We need one bush for all the suspension pivots of a small road robot, ten in each, 600 a year.

It is pressed into the end of a steel tube, whose seat is 20.0 mm in diameter and 21 mm deep, and it turns on a ground stainless pin of 16.0 mm. Outside the tube's end there are 2.0 mm to a fixed steel plate. The bush must keep tube and plate apart, with about 0.2 mm left free. The tube is 28 mm outside.

The arm swings by about 10 degrees either way. A kerb hit gives 1,500 N across the bush and 600 N along it. Nobody will grease it, and it meets rain, road salt and grit. It should press in with hand tools and leave about 0.1 mm of play on the pin.

Without grease and in the wet, I want a plastic that slides on stainless steel and hardly swells. Acetal does both; nylon would take up water and close on the pin. At 600 a year it is turned from bar: seat and bore in one chucking, so they are concentric, then the flange is faced.

The barrel is 20 mm long. A kerb hit presses on it with 1,500 / (16 x 20) = 4.7 MPa, which acetal takes easily.

The outside is 20.08 mm, 0.08 tight in the seat. Pressing it in closes the bore by about as much, so I turn the bore to 16.16 mm and expect 16.08 on the 16 mm pin.

The flange takes the thrust. It is 26 mm across, inside the tube's 28, and 1.8 mm thick, which leaves 0.2 of the 2.0 mm gap. Chamfers of 0.5 mm lead the bush into the tube and the pin into the bush from the flange side.

The part in FreeCAD (millimetres):

```python
"""Pivot bush."""

import FreeCAD as App
import Part
from FreeCAD import Vector

LEAD = 0.5  # lead-in chamfer
BUSH_OD = 20
PIN_D = 16
BUSH_L = 20
BUSH_FLANGE = (26, 1.8)


def turned(profile):
    """A round piece about z from its half section of (radius, z) corners."""
    points = [Vector(x, 0, z) for x, z in profile]
    face = Part.Face(Part.makePolygon(points + points[:1]))
    return face.revolve(Vector(0, 0, 0), Vector(0, 0, 1), 360)


def make_pivot_bush():
    d, t = BUSH_FLANGE
    r, b = BUSH_OD / 2 + 0.04, PIN_D / 2 + 0.08  # pressed in, its bore closes to 0.08 of play
    return turned([(b + LEAD, t), (d / 2, t), (d / 2, 0), (r, 0), (r, LEAD - BUSH_L), (r - LEAD, -BUSH_L), (b, -BUSH_L), (b, t - LEAD)])


result = make_pivot_bush()
Part.show(result)
```
